A roof hatch on a small aircraft must open by more than 90° on a hinge that can't be seen from outside. This piece joins the hatch to the hidden axis. Measure from that axis, with forward toward the hatch.

- Hatch: flat mounting plane 2 mm above the axis; four 2.9 mm tapping screws, 36 and 56 forward, 20 to each side of the middle.
- Axis: two knurled friction inserts, 6 mm across and 12 long, pressed in from the two ends. Their 4 mm pins go into seats whose inner faces are 52.4 apart.
- The fixed roof ledge lies between axis and hatch, 16 to 25.5 forward. Its underside is 3 above the axis, and with its seal it stays within 26.5 of the axis.
- The ledge may serve as the open stop.
- A 50 N push at the hatch's far edge, 264 from the axis, when open.
- 500 a year, in damp air.

The leaf has to pass under a ledge and then swing up round it, so it is a gooseneck: an arc of 29 mm radius about the axis. Its inside is at 27.5, and the ledge with its seal stays within 26.5, so the arc clears it at every angle. A straight spoke joins the arc's lower end to the knuckle. After 99.5° this spoke meets the ledge's underside, which makes the stop.

The section is the same all along, so it is extruded in 6061, sawn to 52 mm and drilled in a jig. That length leaves 0.2 mm at each seat.

The push gives 50 x 0.264 = 13.2 N m at most. A 3 mm section 52 wide has 78 mm³, so it sees 169 MPa, against a yield of about 240. A 2 mm section would bend.

The 9 mm knuckle leaves about 1.5 mm of wall round the inserts, whose holes are 5.9 so that the knurls bite.

CAD program (build123d, mm):

```python
"""Hinge leaf."""

import math
from build123d import *

CLEAR = {2: 2.4, 2.2: 2.3, 2.5: 2.9, 2.9: 3.2, 3: 3.4, 4: 4.5, 5: 5.3}  # clearance holes
BARREL_D, BARREL_LENGTH, LEAF_KNUCKLE_D = 6, 12, 9  # two friction inserts hold the hatch with 0.5 N m
LEAF_WIDTH, LEAF_R, LEAF_THICK, LEAF_END_ANGLE, LEAF_FOOT, LEAF_TOP = 52, 29, 3, 276, 62, 2
LEAF_SCREWS = tuple((x, y) for x in (-20, 20) for y in (-56, -36))  # from the hinge


def tan(degrees):
    return math.tan(math.radians(degrees))


def polar(radius, degrees):
    return radius * math.cos(math.radians(degrees)), radius * math.sin(math.radians(degrees))


def half_section(points):
    """A sketch of (diameter, z) points, to be revolved about z."""
    with BuildSketch(Plane.XZ) as sketch:
        with BuildLine():
            Polyline([(d / 2, z) for d, z in points], close=True)
        make_face()
    return sketch.sketch


def turned(points):
    with BuildPart() as part:
        revolve(half_section(points), Axis.Z)
    return part.part


def rods(points, d, z0, z1, draft=0):
    """Upright cylinders from z0 to z1 at the points; with draft they narrow toward z1."""
    rod = turned([(0, z0), (d, z0), (d - 2 * tan(draft) * abs(z1 - z0), z1), (0, z1)])
    return [Pos(x, y) * rod for x, y in points]


def drilled(d, depth):
    """A blind hole from z = 0 downward that ends in the drill's point."""
    return turned([(0, 1), (d, 1), (d, -depth), (0, -depth - d / 2 * tan(31))])


def jig_holes(holes):
    return [place * drilled(d, depth) for place, d, depth in holes]


def leaf_profile():
    """The gooseneck's section: x toward the tail, y up, about the pin."""
    outer, inner = LEAF_R + LEAF_THICK / 2, LEAF_R - LEAF_THICK / 2
    with BuildSketch() as sketch:
        Circle(outer)
        Circle(inner, mode=Mode.SUBTRACT)
        Polygon((0, LEAF_TOP), (-60, LEAF_TOP), (-60, -60), polar(60, LEAF_END_ANGLE), (0, 0), align=None, mode=Mode.INTERSECT)
        with Locations(Rot(0, 0, LEAF_END_ANGLE)):
            Rectangle(outer, LEAF_THICK, align=(Align.MIN, Align.CENTER))
        with Locations((-LEAF_R, LEAF_TOP)):
            Rectangle(LEAF_FOOT - LEAF_R, LEAF_THICK, align=Align.MAX)
        Circle(LEAF_KNUCKLE_D / 2)
    return sketch.sketch


BARREL_HOLES = [(Rot(0, turn, 0) * Pos(0, 0, LEAF_WIDTH / 2), BARREL_D - 0.1, BARREL_LENGTH + 1) for turn in (90, -90)]  # the inserts are knurled

with BuildPart() as part:
    extrude(Plane.YZ * leaf_profile(), amount=LEAF_WIDTH / 2, both=True)
    add(jig_holes(BARREL_HOLES), mode=Mode.SUBTRACT)
    add(rods(LEAF_SCREWS, CLEAR[2.9], LEAF_TOP - LEAF_THICK, LEAF_TOP), mode=Mode.SUBTRACT)

result = part.part
```
